Please design the sheet that closes a stepper motor's stator stack, and with it the outline that the whole stack shares. All positions are from the shaft axis.

The rotor is 52 mm across with 50 teeth, and needs 0.08 mm of air all round. Eight coils stand at 45°, the first on the x axis. Each has seven columns of wire at 1.1 mm pitch, with 1.4 mm of insulation on every side, and is wound by a needle from the bore.

The outside may fill an 86 mm square, but mounting bolts at x ±34.8, y ±34.8 need a clear radius of 6 mm. M4 clamping screws pass at x ±38, y ±23.7.

The sheet before it has eight pegs, 2.52 mm wide and 0.25 mm high, on a 40 mm radius in line with the coils. Nothing may stand out of the closing face. One per motor: 20,000 a year.

The sheet is stamped from 0.5 mm M400-50A. The bore is 52.16 mm, for the 0.08 mm gap.

Seven columns of wire and two layers of insulation need 7 × 1.1 + 2 × 1.4 = 10.5 mm, so the slots run from 27.7 to 38.3 mm. That leaves 4.7 mm of iron to the flat sides. The poles are 10.4 mm wide. Their six teeth are about 1.2 mm each, 7.2 mm in all, so the teeth saturate before the pole does.

The teeth stand at 7°, against the rotor's 7.2°. They do not all line up at once, which softens the detent. The gaps between them are half-round, 1 mm in radius. A 3.3 mm mouth admits the needle.

Eight plain 2.5 mm holes grip the pegs. The pegs fill only half the sheet's thickness, so the face stays flat and the next stack does not clinch to this one. The corners are notched to 6.3 mm round the bolts.

The model, in CadQuery:

```python
"""Stator end sheet."""

import math
import cadquery as cq

FRAME = 86
MOUNT_SQUARE = 69.6
NOTCH = 28.5  # from the middle to the corner notches, which clear the mounting bolts
STACK_EDGE_R = 2
TIE_X = 38
TIE_Y = 23.7
TIE_HOLE = 4.5
SHEET_T = 0.5
POLES, POLE_W, POLE_TEETH, TOOTH_PITCH = 8, 10.4, 6, 7  # a pole saturates only after its teeth; pitch in degrees
SHOE, YOKE = 27.7, 38.3  # from the middle to the back of a pole shoe and to the bottom of a slot
SLOT_MOUTH, SLOT_R = 3.3, 2.1  # the radius leaves iron behind the outer teeth of a shoe
ROTOR_D, AIR_GAP = 52, 0.08
BORE_D = ROTOR_D + 2 * AIR_GAP
TOOTH_GAP_D = 2  # half-round gaps between the teeth of stator and rotor, centred on the rotor's rim
DIMPLE_D = 2.5  # holes that take the half-sheared pegs of the next sheet
STATOR_DIMPLE_R = 40
POLE_ANGLES = [k * 360 / POLES for k in range(POLES)]
TIE_SPOTS = [(x, y) for x in (TIE_X, -TIE_X) for y in (TIE_Y, -TIE_Y)]


def polar(r, angle):
    return r * math.cos(math.radians(angle)), r * math.sin(math.radians(angle))


def octagon(side):
    """An octagon with its flats square to the poles, side from the middle."""
    corner_r = side / math.cos(math.pi / POLES)
    corners = [polar(corner_r, a + 180 / POLES) for a in POLE_ANGLES]
    return cq.Workplane("XY").polyline(corners).close().extrude(SHEET_T)


def reach(edge):
    """How far an upright edge lies from the middle, along x or y."""
    c = edge.Center()
    return max(abs(c.x), abs(c.y))


def body():
    """The square with its corners notched round the mounting bolts."""
    return (
        cq.Workplane("XY")
        .box(FRAME, 2 * NOTCH, SHEET_T, centered=(True, True, False))
        .union(cq.Workplane("XY").box(2 * NOTCH, FRAME, SHEET_T, centered=(True, True, False)))
        .edges("|Z")
        .filter(lambda e: reach(e) < NOTCH + 0.01)
        .fillet(MOUNT_SQUARE / 2 - NOTCH)
        .edges("|Z")
        .filter(lambda e: reach(e) > FRAME / 2 - 0.01)
        .fillet(STACK_EDGE_R)
    )


def slot_mouths():
    return (
        cq.Workplane("XY")
        .polarArray(SHOE, 180 / POLES, 360, POLES)
        .rect(YOKE - SHOE, SLOT_MOUTH)
        .extrude(SHEET_T)
    )


def slot_rooms():
    """The eight winding slots."""
    poles = cq.Workplane("XY").polarArray(YOKE, 0, 360, POLES).rect(YOKE, POLE_W).extrude(SHEET_T)
    return octagon(YOKE).cut(octagon(SHOE)).cut(poles).edges("|Z").fillet(SLOT_R)


STATOR_GAPS = [polar(ROTOR_D / 2, pole + (k - (POLE_TEETH - 2) / 2) * TOOTH_PITCH) for pole in POLE_ANGLES for k in range(POLE_TEETH - 1)]
STATOR_DIMPLE_SPOTS = [polar(STATOR_DIMPLE_R, a) for a in POLE_ANGLES]

sheet = (
    body()
    .cut(cq.Workplane("XY").circle(BORE_D / 2).extrude(SHEET_T))
    .cut(slot_rooms())
    .cut(slot_mouths())
    .cut(cq.Workplane("XY").pushPoints(STATOR_GAPS).circle(TOOTH_GAP_D / 2).extrude(SHEET_T))
    .cut(cq.Workplane("XY").pushPoints(TIE_SPOTS).circle(TIE_HOLE / 2).extrude(SHEET_T))
    .cut(cq.Workplane("XY").pushPoints(STATOR_DIMPLE_SPOTS).circle(DIMPLE_D / 2).extrude(SHEET_T))
)

result = sheet
```
